- Carries vacuum from a slide valve to a lifter's right rail, holds the valve's right end and stops its sleeve.
- Datum: the rail's inner wall, z pointing toward the valve.
- Wall: 2 thick, with a hole of 25 and six screw holes on a 32 circle. Behind it lies a flat aluminium block with M3 threads and a 10 mm port, whose axis is 2.5 above the hole's.
- O-ring 16 x 2.5, to seal on that block.
- Valve stem: M20 x 1.5 thread, 38 long, with its shoulder at z = 82; screwed in with sealant.
- Sleeve: bore 26, end face 42 outside. It must stop at z = 82, at every lift.
- Vacuum to 80 kPa; wet, with stone dust.
- 300 pieces a year.

It is one turned piece of 6061-T6: flange, pipe and stop together, so the only joints are the two that must come apart.

The flange, 40 x 4, clamps the rail's wall against the block with six M3 screws. A spigot of 24.7 reaches through the 2 mm wall. Its end has a groove 1.85 deep, which squeezes the 2.5 O-ring by a quarter on the block, so the painted rail is no part of the seal.

The pipe is 26 outside, which leaves 3 mm of wall round the M20 thread. The thread is 41 deep, so the stem's shoulder seats before its tip. Beyond it the bore is 10, like the port.

A sleeve with a 26 bore would slip over a 26 pipe. The last 6 mm are therefore enlarged to 30, a 2 mm ledge all round, and taper back to the pipe over another 6.

The model, in CadQuery:

```python
"""Right valve pipe."""

import cadquery as cq

M20_FINE = (20, 1.5)
CLEAR = {3: 3.4, 4: 4.5, 5: 5.5, 6: 6.6, 8: 9, 10: 11}
POINT = 0.3
TAP_LEAD = 2
RAIL_X = 172.5
RAIL_W = 65
RAIL_WALL = 2
RAIL_INSIDE = RAIL_X - RAIL_W / 2
PIPE_D = 26
PIPE_BORE = 10
PIPE_COLLAR = 6
FLANGE_D, FLANGE_T, FLANGE_CIRCLE = 40, 4, 32
PIPE_HOLE = 25
FLANGE_GROOVE = (16, 22.8, 1.85)
SLEEVE_X = -18
SLEEVE_L = 62
SLEEVE_TRAVEL = 14
STEM_L = SLEEVE_L + SLEEVE_TRAVEL
STEM_THREAD = 38


def turned(*profile):
    """Revolves (diameter, height) about Z."""
    points = [(diameter / 2, height) for diameter, height in profile]
    return cq.Workplane("XZ").polyline(points).close().revolve(360, (0, 0, 0), (0, 1, 0))


def drilled(top, diameter, depth):
    """A blind hole that ends in the drill's point."""
    return turned((0, top), (diameter, top), (diameter, top - depth), (0, top - depth - POINT * diameter))


def core_of(thread):
    return round(thread[0] - thread[1], 1)


def blind_thread(top, thread, length):
    core = drilled(top, core_of(thread), length + TAP_LEAD * thread[1])
    major = cq.Workplane("XY", origin=(0, 0, top)).circle(thread[0] / 2).extrude(-length)
    return core.union(major)


RIGHT_PIPE_L, RIGHT_PIPE_THREAD = RAIL_INSIDE - SLEEVE_X - STEM_L, STEM_THREAD + 3


def valve_pipe(length):
    """Flange and guide block clamp the rail's wall. The spigot reaches through it, and the O-ring in its groove seals on the block."""
    spigot = PIPE_HOLE - 0.3
    pipe = turned(
        (PIPE_BORE, -RAIL_WALL),
        (spigot, -RAIL_WALL),
        (spigot, 0),
        (FLANGE_D - 1, 0),
        (FLANGE_D, 0.5),
        (FLANGE_D, FLANGE_T),
        (PIPE_D, FLANGE_T),
        (PIPE_D, length),
        (PIPE_BORE, length),
    )
    inner, outer, depth = FLANGE_GROOVE
    groove = (
        cq.Workplane("XY", origin=(0, 0, -RAIL_WALL))
        .circle(outer / 2)
        .circle(inner / 2)
        .extrude(depth)
    )
    screws = (
        cq.Workplane("XY")
        .polarArray(FLANGE_CIRCLE / 2, 0, 360, 6)
        .circle(CLEAR[3] / 2)
        .extrude(FLANGE_T)
    )
    return pipe.cut(groove).cut(screws)


def make_right_valve_pipe():
    """Its collar stops the sleeve."""
    end = RIGHT_PIPE_L
    collar = turned(
        (PIPE_D, end),
        (PIPE_D + 4, end),
        (PIPE_D + 4, end - PIPE_COLLAR),
        (PIPE_D, end - 2 * PIPE_COLLAR),
    )
    return valve_pipe(end).union(collar).cut(blind_thread(end, M20_FINE, RIGHT_PIPE_THREAD))


result = make_right_valve_pipe()
```
